Please design the swivelling outlet of a coolant nozzle for a lathe tool holder.

It turns in a plastic socket of 6.92 mm diameter, which needs 0.08 mm of squeeze to seal and to hold the aim. From the socket's centre, the lip is 1 mm forward and 6.6 mm wide; the 6 mm supply throat opens 1.7 mm behind. The outlet must swivel 45 degrees each way without uncovering the seal, and pass at least 10 l/min of water-based coolant at 10 bar. Setters sometimes add an M4 extension tube, and service staff pull the whole nozzle out with an M4 screw.

Fine chips reach it, and it is re-aimed at every tool change. We build 3,000 holders a year with one outlet in each.

Squeeze and socket give a 7 mm sphere. I turn it from 303 stainless, which cuts freely and stands up to coolant, and polish it so that it doesn't wear the plastic.

One M4 thread right through serves as jet, tube connection and pulling point. Its 3.3 mm core passes about 14 l/min at 10 bar (0.6 x 8.6 mm² x 45 m/s), before losses upstream.

The sphere is cut flat at both poles, 4.5 mm apart. This gives the thread square ends and leaves about 0.5 mm of flat round the chamfered 4.4 mm mouth instead of a knife edge. The flats must leave an unbroken band of contact with the socket: at 45 degrees the rear flat's rim comes 0.3 mm forward of the centre, still 0.7 mm behind the lip. At that angle the lip just grazes the jet, so 45 degrees is the useful limit. An M4 extension tube, 4 mm wide at the thread, meets the lip sooner, at 38 degrees, and must not be forced further.

The model, in CadQuery:

```python
"""Nozzle ball. Origin: the centre. The M4 outlet takes an extension tube."""

import cadquery as cq

BALL_D = 7
BALL_L = 4.5
OUTLET_D = 4
OUTLET_MOUTH = 4.4

ball = (
    cq.Workplane("XY")
    .sphere(BALL_D / 2)
    .intersect(cq.Workplane("XY").box(BALL_D, BALL_D, BALL_L))
    .faces(">Z")
    .workplane(origin=(0, 0, 0))
    .cskHole(OUTLET_D, OUTLET_MOUTH, 90)
)

result = ball
```
